Two lithium cells lie side by side in a plastic battery box and are joined in series at one end. This part joins them.

- Cell axes are 20.2 mm apart and 10.5 mm above the box's underside.
- One cell meets the part with its positive pole. The other is reached through a coil spring with a 5.4 mm inside diameter, which must stay centred.
- The box offers two facing grooves, 0.45 mm wide, 31.3 mm between their bottoms, from 5 to 8 mm up, and a ledge at 5 mm. The groove posts stand 0.9 mm in front of the part's face, so a flat-topped cell would stop on them.
- It goes in from above and must not lift out when cells are changed.
- Current: up to 4 A. Contact force: about 10 N a cell.
- 10,000 a year; contact faces must not tarnish.

A flat conductor with small raised contacts is a stamping. Brass strip 0.4 mm thick fits the 0.45 mm grooves. With 11 mm of height it gives 4.4 mm² of section, so 4 A is less than 1 A/mm². Nickel plating keeps the contact faces clean.

The plate is 31.2 mm wide and rests on the ledge. A dimple is embossed on each cell's axis, 1.2 mm high with a 2 mm flat top. That is 0.3 mm more than the posts, so even a flat-topped cell touches it. The other dimple is 4.4 mm wide at its foot and sits inside the spring, which keeps it centred. Both are alike, so the plate works with either dimple at the spring.

On each short edge a saw tooth stands out 0.3 mm. Its slope leads in from below, and its sharp side bites about 0.25 mm into the groove's bottom when the plate is pulled up. The corners are rounded to 1 mm to help it into the grooves.

CAD program (build123d, mm):

```python
"""Link plate. Joins the two cells; z = 0 is its back. +y is up, and y = 0 is level with the cells' axes, 10.5 mm above the box's underside."""

from build123d import *

CUT = Mode.SUBTRACT
BASE = (Align.CENTER, Align.CENTER, Align.MIN)
CELL_Y = 10.1
PLATE_T = 0.4
PLATE_W = 11
PLATE_H = 11
PLATE_CORNER = 1
DIMPLE_D, DIMPLE_H = 2, 1.2  # stands clear of the posts to reach a flat-top cell's pole, or centres a spring
BARB, BARB_AT = 0.3, (-4.3, -3.4)  # on the contacts' edges; they bite into the posts
LINK_W = 2 * CELL_Y + PLATE_W


def both(v):
    return (-v, v)


def outline(points, plane=Plane.XY):
    with BuildSketch(plane) as shape:
        with BuildLine():
            Polyline(*points, close=True)
        make_face()
    return shape.sketch


def barb(half_width):
    """A saw tooth on a contact's +x edge, from the foot up; its ramp leads in."""
    return [(half_width, BARB_AT[0]), (half_width + BARB, BARB_AT[1]), (half_width, BARB_AT[1])]


def contact_blank(width):
    with BuildSketch() as blank:
        RectangleRounded(width, PLATE_H, PLATE_CORNER)
        for s in both(1):
            add(outline([(s * x, y) for x, y in barb(width / 2)][::s]))
    return blank.sketch


def dimples(places, plane):
    """Embossed through a contact whose face lies in the plane."""
    with Locations(plane):
        with Locations(*places):
            Cone(DIMPLE_D / 2 + DIMPLE_H, DIMPLE_D / 2, DIMPLE_H, align=BASE)
            with Locations((0, 0, -PLATE_T)):
                Cone(DIMPLE_D / 2 + DIMPLE_H, DIMPLE_D / 2, DIMPLE_H, align=BASE, mode=CUT)


with BuildPart() as plate:
    extrude(contact_blank(LINK_W), amount=PLATE_T)
    dimples([(x, 0) for x in both(CELL_Y)], Plane.XY.offset(PLATE_T))

result = plate.part
```
